Under each rear edge of a robot's 6 mm top plate runs a stiffening bar, and one of the two also carries the water strainer.
- Plate: two 6 mm holes, 165.4 mm apart, for M5 × 16 screws from above. Lengths count from the front one, heights down from the plate's underside.
- Strainer: it bears on the bar's outer side. Its two M5 × 50 screws pass 42 mm of housing at 32 and 62 mm, 6 mm down.
- Unscrewing the strainer's bowl by hand twists the housing about the bar's length with up to 3 N·m.
- The strainer may later move to the other edge, so left and right should be the same piece.
- Black to match the plate; rain and splash water. 200 a year.

A plain bar is enough, so I saw it from 6061-T6 flat bar, tap it in a jig and powder coat it.

Its height is 12 mm, which puts the strainer's screws at mid-height with equal metal above and below. The strainer screws reach 50 − 42 = 8 mm into the bar, so a width of 10 mm holds them without their tips showing.

Twisting the bowl off with 3 N·m levers the housing over the bar's edge, 6 mm from the screws. That pulls each one with about 3 / 0.006 / 2 = 250 N, little for 8 mm of M5 thread.

The bar runs 8 mm past each plate screw and is 181 mm long. All four threads go right through, so the strainer can be screwed on from either side and one piece fits both edges.

The part in build123d (millimetres):

```python
"""Rear rail."""

from collections import namedtuple
from math import dist, radians, tan
from build123d import *

G14, G38, G12, G34 = 13.16, 16.66, 20.96, 26.44  # pipe threads G1/4, G3/8, G1/2 and G3/4 to ISO 228
SMA = 6.35  # 1/4-36 UNS, of an RP-SMA antenna socket
PITCH = {3: 0.5, 4: 0.7, 5: 0.8, 6: 1, 8: 1.25, 10: 1.5, 12: 1.5, 25: 1.5, G14: 1.337, G38: 1.337, G12: 1.814, G34: 1.814, SMA: 0.706, 22: 1}
TAP_DRILL = {3: 2.5, 4: 3.3, 5: 4.2, 6: 5, 8: 6.8, 10: 8.5, 12: 10.5, 25: 23.5, G14: 11.8, G38: 15.25, G12: 19, G34: 24.5}
Hole3 = namedtuple("Hole3", "at way d depth through", defaults=(False,))  # a tapped or drilled hole in any direction
DOWN = (0, 0, -1)
REAR_RAIL = ((108, 82), (80, 245))
RAIL = (10, 12)
STRAINER_SCREWS = (32, 62)


def aim(at, way, across=None):
    """A place whose z points along way."""
    return Location(Plane(origin=at, z_dir=way, x_dir=across))


def section_of(points):
    """A half section through (r, z) points."""
    return Face(Wire.make_polygon([(r, 0, z) for r, z in points]))


def block(x0, x1, y0, y1, z0, z1, r=0, mode=Mode.ADD):
    """A box between limits, with its upright edges rounded by r."""
    with BuildSketch(Plane.XY.offset(z0), mode=Mode.PRIVATE) as plan:
        with Locations(((x0 + x1) / 2, (y0 + y1) / 2)):
            RectangleRounded(x1 - x0, y1 - y0, r) if r else Rectangle(x1 - x0, y1 - y0)
    extrude(plan.sketch, z1 - z0, mode=mode)


def core_depth(hole):
    """A blind thread is drilled three pitches deeper than it is tapped."""
    return hole.depth + 3 * PITCH[hole.d]


def tap(holes):
    for h in holes:
        r, core, deep = h.d / 2, TAP_DRILL[h.d] / 2, core_depth(h)
        shape = [(r, h.depth), (0, h.depth)] if h.through else [(r, h.depth), (core, h.depth), (core, deep), (0, deep + core / tan(radians(70)))]
        add(aim(h.at, h.way) * Solid.revolve(section_of([(0, 0), (r, 0), *shape]), 360, Axis.Z), mode=Mode.SUBTRACT)


RAIL_END = 8


def rail_taps(ends, cross=()):
    """A rail lies along x from its first screw, with its top on z = 0."""
    return [*(Hole3((x, 0, 0), DOWN, 5, RAIL[1], True) for x in (0, dist(*ends))), *(Hole3((x, -RAIL[0] / 2, -RAIL[1] / 2), (0, 1, 0), 5, RAIL[0], True) for x in cross)]


with BuildPart() as rail:
    block(-RAIL_END, dist(*REAR_RAIL) + RAIL_END, -RAIL[0] / 2, RAIL[0] / 2, -RAIL[1], 0)
    tap(rail_taps(REAR_RAIL, STRAINER_SCREWS))

result = rail.part
```
